- Job: the top cover of a floor-cleaning pool robot. It joins bowl, pump pod and carrying turret. 50,000 a year.
- Datum: centre axis; z = 0 at the bowl's rim, up positive. Sizes in mm.
- Bowl: outer radius 149.7, with a tongue of radius 147.3 standing 1.2 above the rim. From x = ±133 outward, rim and tongue are cut away 41 wide for the latches and their lugs.
- Two latches: 2 mm pins, 40 long, along y at x = ±145.5, z = -3.4. A knurl at one end, 0.25 larger, holds each pin. Latch knuckles are 31.4 wide, with a 4.4 gap in the middle. 70 N each.
- Filter below: top at z = -1.6, radius 144.2 with flats at x = ±130.6, an edge lip 1.8 x 3 high, twelve spokes from 15° on. Suction lifts it with up to 5 kPa.
- Pod: hangs by four clearance holes for 3.5 tapping screws at radius 71.5, at 45° and so on, top face z = 10. Its pumps pass upward; their outline is 68 wide out to y = ±42, narrows to 31 at ±63.5 and ends at ±69.5.
- Turret: foot at z = 22.5, inner radius 67.4; four screw bosses at (±48, ±28) end at z = 44. It pulls up with 200 N.
- Sun and chlorinated water.

The lid is where all the loads meet, and it lies in the sun, so it is moulded in ASA with a 3.5 mm wall. A shallow dome rises 22.5 mm to a flat deck and is stiffer than a flat disc.

Four hollow towers reach up to the turret's bosses, so its screws go in from below and stay hidden. A low spigot of radius 67.0 centres the turret. Four posts with 2.7 mm pilots reach down to the pod. The deck's opening follows the pumps' outline with 0.6 mm of room.

Underneath, a 2 mm ring stands inside the filter's lip. Twelve ribs meet the outer part of its spokes, so suction can't bow them there.

A groove at the rim takes the bowl's tongue with 0.3 mm of play. Each latch pin sits in three lugs; the middle one, 3.6 mm wide, halves the pin's span. Two sprue stubs stay on the deck, hidden by the turret.

CAD program (build123d, mm):

```python
"""Lid. Heights count from the pool's floor, so the bowl's rim, the brief's z = 0, is at z = 72 here. The front is -y."""

import math
from build123d import *

WALL, THIN_WALL, RIB = 3.5, 3.0, 2.0
DRAFT, CORE_DRAFT = 1.0, 0.6
LEAD_IN = 0.4
PLAY = 0.2
LARGE_PILOT, LARGE_HOLE, LARGE_BOSS = 2.7, 3.8, 7.0  # for 3.5 tapping screws
HINGE_PIN = 2.0
LIGHT_PRESS = 0.015
LID_R, RIM_Z = 150.0, 72.0
BEVEL_FOOT, BEVEL_TOP = (149.9, 72.9), (146.5, 77.3)
LID_MID = (110.0, 87.9)
DECK_R, DECK_Z = 72.0, 94.5
SKIRT_R, GROOVE_Z = 147.6, 73.4  # takes the bowl's tongue
LID_RIB_R = 82.0
TURRET_SCREWS = [(x, y) for x in (-48, 48) for y in (-28, 28)]
TOWER_D, TOWER_Z = 12.0, 116.0
SPIGOT_R, SPIGOT_SPAN = 67.0, 80.0  # centres the turret
LID_SPRUES, LID_SPRUE_D = [(-46, 0), (46, 0)], 5.2  # their stubs stay on the deck, under the turret
LATCH_X, LATCH_Z, LATCH_W, LATCH_KNUCKLE_W, LATCH_KNUCKLE_R, LATCH_LUG_R = 145.5, 68.6, 40.0, 31.4, 3.0, 2.6
MIDDLE_LUG_W = 3.6  # it carries the middle of the pin
FILTER_Z = 66.0
FILTER_T = 4.4
FILTER_R = 144.2
FILTER_FLAT = 130.6
FILTER_LIP_T = 1.8
FILTER_MID_R = 103.0
FILTER_SPOKES = 12
POD_Z = 82.0
HANGERS, HANGER_R = 4, 71.5
PLATE_SIDE, PLATE_NECK, PLATE_END = (34.0, 42.0), (15.5, 63.5), 69.5


def slope(angle):
    return math.tan(math.radians(angle))


def polar(r, angle):
    return r * math.cos(math.radians(angle)), r * math.sin(math.radians(angle))


def turned(*points):
    """The solid that a half section of (radius, height) points sweeps about z."""
    with BuildPart() as part:
        with BuildSketch(Plane.XZ):
            Polygon(*points, align=None)
        revolve(axis=Axis.Z)
    return part.part


def rod(d, z0, z1):
    return turned((0, z0), (d / 2, z0), (d / 2, z1), (0, z1))


def post(d, root, tip, draft=DRAFT):
    """A drafted round post, d across at its tip."""
    return turned((0, root), (d / 2 + abs(tip - root) * slope(draft), root), (d / 2, tip), (0, tip))


def bore(d, mouth, floor, draft=CORE_DRAFT):
    """A cored hole, d across behind the lead-in at its mouth."""
    neck = mouth + math.copysign(LEAD_IN, floor - mouth)
    return turned((0, mouth), (d / 2 + LEAD_IN, mouth), (d / 2, neck), (d / 2 - abs(floor - neck) * slope(draft), floor), (0, floor))


def block(x0, x1, y0, y1, root, tip, draft=DRAFT):
    """A drafted block, with these sizes at its tip."""
    grow = 2 * abs(tip - root) * slope(draft)
    with BuildPart() as part:
        with BuildSketch(Plane(((x0 + x1) / 2, (y0 + y1) / 2, root), x_dir=(1, 0, 0), z_dir=(0, 0, tip - root))):
            Rectangle(x1 - x0 + grow, y1 - y0 + grow)
        extrude(amount=abs(tip - root), taper=draft)
    return part.part


def slab(x0, x1, y0, y1, z0, z1):
    return Solid.make_box(x1 - x0, y1 - y0, z1 - z0, Plane((x0, y0, z0)))


def both_ends():
    """The front and the rear, or the two sides: half a turn apart."""
    return PolarLocations(0, 2)


FRONT = Plane.XZ  # x, height, and the distance toward the front
LATCH_PLACE = FRONT.location * Pos(LATCH_X, LATCH_Z)
HANGER_PLACES = [polar(HANGER_R, (k + 0.5) * 360 / HANGERS) for k in range(HANGERS)]


def filter_outline(inset):
    """Round, with a flat at each latch."""
    with BuildSketch() as sketch:
        Circle(FILTER_R - inset)
        Rectangle(2 * (FILTER_FLAT - inset), 2 * LID_R, mode=Mode.INTERSECT)
    return sketch.sketch


def plate_outline(grow=0.0):
    quarter = [(PLATE_SIDE[0] + grow, PLATE_SIDE[1] + grow / 2), (PLATE_NECK[0] + grow, PLATE_NECK[1] + grow / 2), (PLATE_NECK[0] + grow, PLATE_END + grow)]
    half = quarter + [(-x, y) for x, y in quarter[::-1]]
    with BuildSketch() as sketch:
        Polygon(*half, *[(-x, -y) for x, y in half], align=None)
    return sketch.sketch


def under_lid(depth):
    """All that lies more than depth under the lid's face, down to the filter."""
    low = FILTER_Z - 2
    with BuildPart() as part:
        with BuildSketch(Plane.XZ):
            with BuildLine():
                face = ThreePointArc(*[(r, z - depth) for r, z in ((DECK_R, DECK_Z), LID_MID, BEVEL_TOP)])
                Polyline(face @ 1, (BEVEL_TOP[0], low), (0, low), (0, DECK_Z - depth), face @ 0)
            make_face()
        revolve(axis=Axis.Z)
    return part.part


def latch_lug(y0, y1):
    top = RIM_Z + WALL
    with BuildPart() as part:
        with BuildSketch(Plane.XZ):
            with BuildLine():
                nose = CenterArc((LATCH_X, LATCH_Z), LATCH_LUG_R, 182, 177)
                Polyline(nose @ 1, (LATCH_X + LATCH_LUG_R + 0.06, RIM_Z + 0.5), (BEVEL_TOP[0] - 2, top + 1), (LATCH_X - LATCH_LUG_R - 0.3, top + 1), nose @ 0)
            make_face()
        extrude(amount=LATCH_W, both=True)
        add(block(FILTER_FLAT, LID_R, y0, y1, top + 2, LATCH_Z - LATCH_KNUCKLE_R, CORE_DRAFT), mode=Mode.INTERSECT)
    return part.part


press_z, inside, inset = FILTER_Z + FILTER_T, DECK_Z - WALL, FILTER_LIP_T + 2 * PLAY
near, far = LATCH_KNUCKLE_W / 2 + 2 * PLAY, LATCH_W / 2 - PLAY
with BuildPart() as seat:  # a ring and ribs that hold the filter down
    extrude(Pos(0, 0, DECK_Z) * filter_outline(inset), amount=press_z - DECK_Z, taper=DRAFT)
    with BuildPart(mode=Mode.SUBTRACT):
        extrude(Pos(0, 0, press_z) * filter_outline(inset + 2 * PLAY + RIB), amount=DECK_Z - press_z, taper=DRAFT)
        with PolarLocations(0, FILTER_SPOKES, 180 / FILTER_SPOKES):
            add(block(LID_RIB_R, FILTER_R, -RIB / 2, RIB / 2, DECK_Z, press_z, CORE_DRAFT), mode=Mode.SUBTRACT)
    add(turned((0, press_z - 1), (FILTER_MID_R, press_z - 1), (LID_RIB_R - 1, inside), (0, DECK_Z)), mode=Mode.SUBTRACT)
    add(under_lid(WALL / 2), mode=Mode.INTERSECT)
with BuildPart() as part:
    with BuildSketch(Plane.XZ):
        with BuildLine():
            face = ThreePointArc((DECK_R, DECK_Z), LID_MID, BEVEL_TOP)
            back = ThreePointArc((DECK_R, inside), (LID_MID[0], LID_MID[1] - WALL), (BEVEL_TOP[0] - 0.5, BEVEL_TOP[1] - WALL))
            Polyline(face @ 1, BEVEL_FOOT, (LID_R, RIM_Z), (SKIRT_R, RIM_Z), (SKIRT_R - 0.1, GROOVE_Z), back @ 1)
            Polyline(face @ 0, (0, DECK_Z), (0, inside), back @ 0)
        make_face()
    revolve(axis=Axis.Z)
    add(seat.part)
    # The spigot and the hollow towers that carry the turret, and the way for the pumps
    add(turned((SPIGOT_R - RIB - LEAD_IN, DECK_Z), (SPIGOT_R, DECK_Z), (SPIGOT_R - LEAD_IN, DECK_Z + THIN_WALL), (SPIGOT_R - RIB - 0.3, DECK_Z + THIN_WALL)) & slab(-LID_R, LID_R, -SPIGOT_SPAN / 2, SPIGOT_SPAN / 2, 0, TOWER_Z))
    with Locations(TURRET_SCREWS):
        add(post(TOWER_D, DECK_Z, TOWER_Z))
        add(post(TOWER_D - 4.4, inside, TOWER_Z - THIN_WALL), mode=Mode.SUBTRACT)
        add(rod(LARGE_HOLE, inside, TOWER_Z), mode=Mode.SUBTRACT)
    with Locations(LID_SPRUES):
        add(post(LID_SPRUE_D, DECK_Z, TOWER_Z))
    extrude(Pos(0, 0, inside) * plate_outline(3 * PLAY), amount=WALL, mode=Mode.SUBTRACT)
    # Bosses from which the pod hangs
    with Locations(HANGER_PLACES):
        add(post(LARGE_BOSS, inside + 1, POD_Z))
        add(bore(LARGE_PILOT, POD_Z, inside + 1.2), mode=Mode.SUBTRACT)
    with both_ends():
        add([latch_lug(-far, -near), latch_lug(-MIDDLE_LUG_W / 2, MIDDLE_LUG_W / 2), latch_lug(near, far)])
        add(LATCH_PLACE * rod(HINGE_PIN - LIGHT_PRESS, -LATCH_W / 2, LATCH_W / 2), mode=Mode.SUBTRACT)

result = part.part
```
